Design the sliding gear that gives a drill its two speeds. Heights are from the lower end of the driving shaft's first pinion.

That shaft has a 13-tooth pinion (shift +0.3) from 0 to 8 mm and a 21-tooth pinion (no shift) from 37 to 43.5 mm, both of module 1. Between them it is 10 mm across. Your gear slides on a parallel shaft 26 mm away, 11.96 mm across. This has a key 4 mm wide from 5 to 37 mm, standing 1.5 mm out. A pinion on it ends at 0.5 mm, and another gear closes the space above 43.5 mm.

A fork 9.53 mm thick, with a half-round mouth 22.6 mm across, moves the gear 14 mm. Its middle is at 13 mm in low gear and 27 mm in high. Both pairs must never mesh at once. The sliding shaft passes on up to 10 N m. It runs in grease; 1,500 a year.

At 26 mm and module 1 each pair has 52 teeth, so the gear carries 39 (shift −0.3) and 31. The ratios are 3:1 and 1.48:1.

In low gear the large teeth lie from 1 to 8 mm and the small ones from 23 to 29 mm. Moving up, the large ones let go after 7 mm and the small ones meet their pinion after 8 mm. That leaves 1 mm of neutral. In high gear the top stops 0.5 mm below the gear above, and the large teeth pass the plain shaft with 0.8 mm to spare.

The fork runs in a groove 10 mm wide and 22 mm across, between the large gear and a 28 mm collar. Even there, 2.9 mm of steel remains over the keyway's corners.

At 10 N m the small teeth carry 10 / 0.0155 = 645 N on a 6 mm face, about 300 MPa. Case-hardened 16MnCr5 bears that, and stands the knocks of shifting. It is turned, hobbed twice and broached, and its bore is ground.

The part in FreeCAD (millimetres):

```python
"""Double gear, drawn in low gear; the brief's zero height is at z = 205."""

from math import acos, cos, degrees, pi, radians, sin, tan

import FreeCAD as App
import Part
from FreeCAD import Vector

EDGE = 0.4  # chamfer on turned pieces
BACKLASH = 0.08
PLAY = 0.04

LOW_GEAR = (1, 39, -0.3)
HIGH_GEAR = (1, 31, 0)
KEY = (4, 12, 1.8)  # width, shaft diameter, depth in the hub (DIN 6885)

AXIS = Vector(0, 0, 1)


def polar(radius, angle):
    return Vector(radius * cos(radians(angle)), radius * sin(radians(angle)), 0)


def spline(points):
    curve = Part.BSplineCurve()
    curve.interpolate(points)
    return curve.toShape()


def tooth_gaps(gear, start, end):
    """The spaces of 20 degree involute teeth; the first tooth stands on +x."""
    module, teeth, shift = gear
    pitch, pressure = module * teeth / 2, radians(20)
    base, root, tip = pitch * cos(pressure), pitch - module * (1.25 - shift), pitch + module * (1.05 + shift)
    half = (pi / 2 + 2 * shift * tan(pressure) - BACKLASH / module) / teeth + tan(pressure) - pressure
    radii = [base + (tip - base) * k**1.5 for k in (0, 0.25, 0.5, 0.75, 1)]
    flank = [(r, degrees(half - tan(acos(base / r)) + acos(base / r))) for r in radii]
    near, far = [polar(r, a) for r, a in flank], [polar(r, 360 / teeth - a) for r, a in flank]
    outside = Part.makePolygon([near[-1], polar(tip + 1, 180 / teeth), far[-1]])
    bottom = Part.makePolygon([
        far[0],
        polar(root, 360 / teeth - flank[0][1]),
        polar(root, flank[0][1]),
        near[0],
    ])
    outline = Part.Wire([spline(near)] + outside.Edges + [spline(far[::-1])] + bottom.Edges)
    space = Part.Face(outline).extrude(Vector(0, 0, end - start))
    space.translate(Vector(0, 0, start))
    return [space.rotated(Vector(0, 0, 0), AXIS, 360 * k / teeth) for k in range(teeth)]


width, shaft, deep = KEY
keyway = Part.makeBox(
    shaft / 2 + deep, width + PLAY, 28, Vector(0, -(width + PLAY) / 2, 206)
)
bore = Part.makeCylinder(shaft / 2, 28, Vector(0, 0, 206))

# half section as (radius, height), from the low gear up to the high gear
section = [
    (0, 206),
    (20.2 - EDGE, 206),
    (20.2, 206 + EDGE),
    (20.2, 213 - EDGE),
    (20.2 - EDGE, 213),
    (11, 213),
    (11, 223),
    (14 - EDGE, 223),
    (14, 223 + EDGE),
    (14, 228),
    (16.5 - EDGE, 228),
    (16.5, 228 + EDGE),
    (16.5, 234 - EDGE),
    (16.5 - EDGE, 234),
    (0, 234),
    (0, 206),
]
# drawn on -x, where both gears have a gap, so that the seam crosses no tooth
profile = Part.Face(Part.makePolygon([Vector(-r, 0, z) for r, z in section]))
blank = profile.revolve(Vector(0, 0, 0), AXIS, 360)

gear = (
    blank.cut(bore)
    .cut(tooth_gaps(LOW_GEAR, 206, 213))
    .cut(tooth_gaps(HIGH_GEAR, 228, 234))
    .cut(keyway)
)

result = gear
Part.show(result)
```
